The seat post of our bike slides in a seat tube, and its lower end needs guiding. The post is 25 mm outside, the tube's bore 29 mm; both are steel.

Take the post's foot as datum, upward positive. A 4 mm spring pin, 28 mm long, goes crosswise through the post at 10 mm and is there to hold your part. Higher up, a fixed sleeve fills the gap between post and tube. At the highest permitted setting its lower end is 49 mm above the datum, and your part must meet it there, so that the post can't be pulled further.

A 100 kg rider levers the post, more so when leaning back: expect up to 2,200 N sideways at your part. The weight itself is carried elsewhere. The post is moved by hand, now and then, and must not scrape or rattle. One per bike, 30,000 a year.

The gap is 2 mm all round, the sliding is slow and rare, and the part must also act as a stop. A moulded PP sleeve does all three without grease.

It starts 1 mm above the post's foot and is 48 mm long, so its top comes to 49 mm and meets the fixed sleeve at the highest setting. At the lower end it measures 28.6 mm outside and 25.2 mm inside. That leaves 0.4 mm of play in the tube and 0.2 mm on the post.

Both faces have draft, so the wall thins from 1.7 mm at the foot to about 0.8 mm at the top. The foot therefore does the guiding, where the lever is longest. If only its lowest 10 mm bear, 2,200 N / (28.6 x 10) is about 8 MPa. As drawn, less than that bears: 10 mm up, the wall is already 0.18 mm thinner. PP yields at about 30 MPa, and 2,200 / (28.6 x 30) is 2.6 mm of height, so the foot's edge would bed in by 0.05 mm or more and add to the play. The lowest 10 mm must be made without draft before the tool is cut; then the 8 MPa holds.

The 4 mm cross hole, 9 mm up, is drilled after moulding, which saves a slide in the tool. The 28 mm pin stays inside the outer face, which is 28.4 mm across there, but only at its nominal length. The usual tolerance of ±0.5 mm allows 28.5 mm, and with the post 0.3 mm off centre such a pin would scrape the tube. So the pins must be ordered at 27.5 to 28 mm and pressed in centrally. The gate is on the lower end face, which touches nothing.

The model, in CadQuery:

```python
"""Post bush. Pinned on the post's foot, which it guides in the seat tube. At the top setting it meets the post guide, the fixed sleeve.
Z = 0 is the bush's lower end, 1 mm above the post's foot. SEAT_TOP and POST_ENDS are heights in the frame, at the middle setting"""

import cadquery as cq

SEAT_TUBE = (33, 2)
POST_TUBE = (25, 2.5)
SEAT_TOP = 292
POST_ENDS = (109, 473)
POST_TRAVEL = 80
GUIDE_LENGTH = 54
GUIDE_DRAFT = 0.009
POST_BUSH_AT, POST_BUSH_PLAY, POST_PIN, POST_PIN_AT = POST_ENDS[0] + 1, 0.4, (4, 28), 9

SEAT_BORE_R, POST_R = SEAT_TUBE[0] / 2 - SEAT_TUBE[1], POST_TUBE[0] / 2

length = SEAT_TOP - GUIDE_LENGTH - POST_TRAVEL - POST_BUSH_AT
outside, bore, taper = SEAT_BORE_R - POST_BUSH_PLAY / 2, POST_R + 0.1, GUIDE_DRAFT * length

pin_hole = (
    cq.Workplane("XZ", origin=(0, 0, POST_PIN_AT))
    .circle(POST_PIN[0] / 2)
    .extrude(32 / 2, both=True)
)

result = (
    cq.Workplane("XZ")
    .polyline([(bore, 0), (outside, 0), (outside - taper, length), (bore + taper, length)])
    .close()
    .revolve(360, (0, 0, 0), (0, 1, 0))
    .cut(pin_hole)
)
```
